- Rear half of a clevis behind the wearer's pelvis, in a walking exoskeleton. Two hip wings turn between it and a matching front plate.
- Datum: centre of the plate, x sideways, y up.
- Each wing turns on a 16 mm pin at x = ±80, or at ±100 for broad hips. The wing's round end has a radius of 50 mm.
- An M10 screw in each wing, 38 mm outboard of its pin, locks the wing from behind under a 25 mm washer with 10 kN. The wing must swing from 10 degrees below level to 15 above, and no further.
- A spacer block sits in the middle: M6 screws at (±16, ±38), 6 mm dowels at (0, ±38). A back plate, 132 mm wide, lies behind on the same screws.
- Indoor use, 5 a year.

The plate has to guide two wings, stop them and give the lock screws something to squeeze. I cut it from 8 mm 6061-T6 as a 300 x 100 mm shape with round ends of 50 mm radius, which matches the wings in their outer position.

One curved slot per pivot position does two jobs: the lock screw passes through it, and its ends stop the swing at 10 degrees down and 15 up. The slots are 10.6 mm wide and leave 6.7 mm of metal to the plate's end. Under the 25 mm washer, 10 kN on what the slot leaves makes less than 50 MPa, which the alloy bears without denting.

The laser cuts outline and slots. Pin and dowel holes set the alignment with the front plate, so they're finished on the mill. The four spacer screws get 6.6 mm clearance holes and leave location to the dowels.

The part in build123d (millimetres):

```python
"""Rear cross plate. The lock screws pass through its curved slots, whose ends stop the abduction."""

import math
from build123d import *

PIVOT_Y = 80
WIDE_PIVOT_Y = 100
ABDUCTION_RANGE = (-10, 15)
JOURNAL_D = 16
SLOT_PLAY = 0.6
WING_R = 50
CROSS_T = 8
LOCK_R = 38
LOCK_D = 10
SPACER_SCREWS = [(x, y) for y in (-38, 38) for x in (-16, 16)]
SPACER_DOWELS = [(0, -38), (0, 38)]
UP, DOWN = (0, 0, 1), (0, 0, -1)
CLEAR = {3: 3.4, 4: 4.5, 5: 5.5, 6: 6.6, 8: 9, 10: 11}
LEAD_IN = 0.5
SMALL_LEAD_IN = 0.3


def polar(r, angle):
    return r * math.cos(math.radians(angle)), r * math.sin(math.radians(angle))


def curved_slot(r, middle, sweep, pin):
    """A slot about the origin whose ends stop a pin after sweep degrees."""
    half = sweep / 2 - math.degrees(SLOT_PLAY / 2 / r)
    with BuildSketch() as s:
        SlotArc(Edge.make_three_point_arc(*(polar(r, middle + k * half) for k in (-1, 0, 1))), pin + SLOT_PLAY)
    return s.sketch


def hole(at, d, depth, way=DOWN):
    add(Solid.make_cylinder(d / 2, depth, Plane(at, z_dir=way)), mode=Mode.SUBTRACT)


def lead_in(d):
    return LEAD_IN if d > 10 else SMALL_LEAD_IN


def mouth(at, d, way=DOWN):
    add(Solid.make_cone(d / 2 + lead_in(d), d / 2, lead_in(d), Plane(at, z_dir=way)), mode=Mode.SUBTRACT)


def seat(at, d, depth, way=DOWN):
    """A reamed or bored hole with its lead-in."""
    hole(at, d, depth, way)
    mouth(at, d, way)


PIVOT_HOLES = [(side * y, 0) for side in (-1, 1) for y in (PIVOT_Y, WIDE_PIVOT_Y)]


def cross_outline():
    with BuildSketch() as s:
        SlotCenterToCenter(2 * WIDE_PIVOT_Y, 2 * WING_R)
    return s.sketch


def cross_plate():
    with BuildPart() as p:
        extrude(cross_outline(), CROSS_T)
        for at in PIVOT_HOLES:
            seat((*at, CROSS_T), JOURNAL_D, CROSS_T)
        for at in SPACER_DOWELS:
            seat((*at, CROSS_T), 6, CROSS_T)
    return p.part


def lock_slots():
    middle, sweep = sum(ABDUCTION_RANGE) / 2, ABDUCTION_RANGE[1] - ABDUCTION_RANGE[0]
    return [Pos(x, y) * curved_slot(LOCK_R, middle if x > 0 else 180 - middle, sweep, LOCK_D) for x, y in PIVOT_HOLES]


with BuildPart() as p:
    add(cross_plate())
    for slot in lock_slots():
        extrude(slot, CROSS_T, dir=UP, mode=Mode.SUBTRACT)
    for at in SPACER_SCREWS:
        hole((*at, CROSS_T), CLEAR[6], CROSS_T)

result = p.part
```
